In our incubator, excess moisture should condense in a cup on the chamber floor. The floor under that cup must therefore see cool air, while hot air heats the rest of it. We need something to keep the two apart, 1,500 a year.

Measure down from the underside of the chamber's floor, on the cup's axis:

- The cup's flat bottom is 98 mm across.
- Hot air fills the first 20 mm. Then come the jacket's floor, 1 mm stainless steel 304, and 25 mm of fibre board, down to 46 mm. Both will be holed to suit your part.
- At 84 mm, a duct blows a 40 mm jet of room air upward. The air has to return beside the jet and escape above the duct.

The part is fixed to the jacket, which then slides forward under the finished chamber. Sterilising brings the hot air to 180 °C or more.

A plain tube does the job: hot air outside, cool air inside, the chamber's floor as its lid. I saw it from 304 tube with a 1 mm wall, which welds to the jacket and bears the heat.

The diameter is 76 mm. That keeps the cold patch, 43 cm², inside the cup's flat bottom with 11 mm to spare all round, so water doesn't gather beside the cup. It also leaves a ring of 30 cm² round the 40 mm jet for the returning air.

The length is 53.9 mm. At the top the tube stops 0.1 mm short of the floor. It can't be higher, because the jacket has to slide under the chamber with the tube in place. At the bottom it stands 8 mm below the fibre board, so it lines the whole hole and the air doesn't blow on loose fibres. From there, 30 mm remain above the duct for the air to get out.

The part in OpenSCAD (millimetres):

```openscad
// Cooling well. Bares the chamber's floor to the cool air under the centre cup, and nowhere else.
// z = 0 is the tube's lower end, 54 mm below the underside of the chamber's floor, and z points up.
// ROOM_Z (the chamber's middle), ROOM_FLOOR (its floor's upper face) and WELL_Z (the tube's lower end) are heights above the ground under the incubator.

$fn = 96;

SHEET = 1;
ROOM_H = 600;
ROOM_Z = 495;
ROOM_FLOOR = ROOM_Z - ROOM_H / 2;
WELL_D = 76;
WELL_Z = 140;
WELL_H = ROOM_FLOOR - SHEET - 0.1 - WELL_Z;
eps = 0.01;

difference() {
    cylinder(d = WELL_D, h = WELL_H);
    translate([0, 0, -eps])
        cylinder(d = WELL_D - 2 * SHEET, h = WELL_H + 2 * eps);
}
```
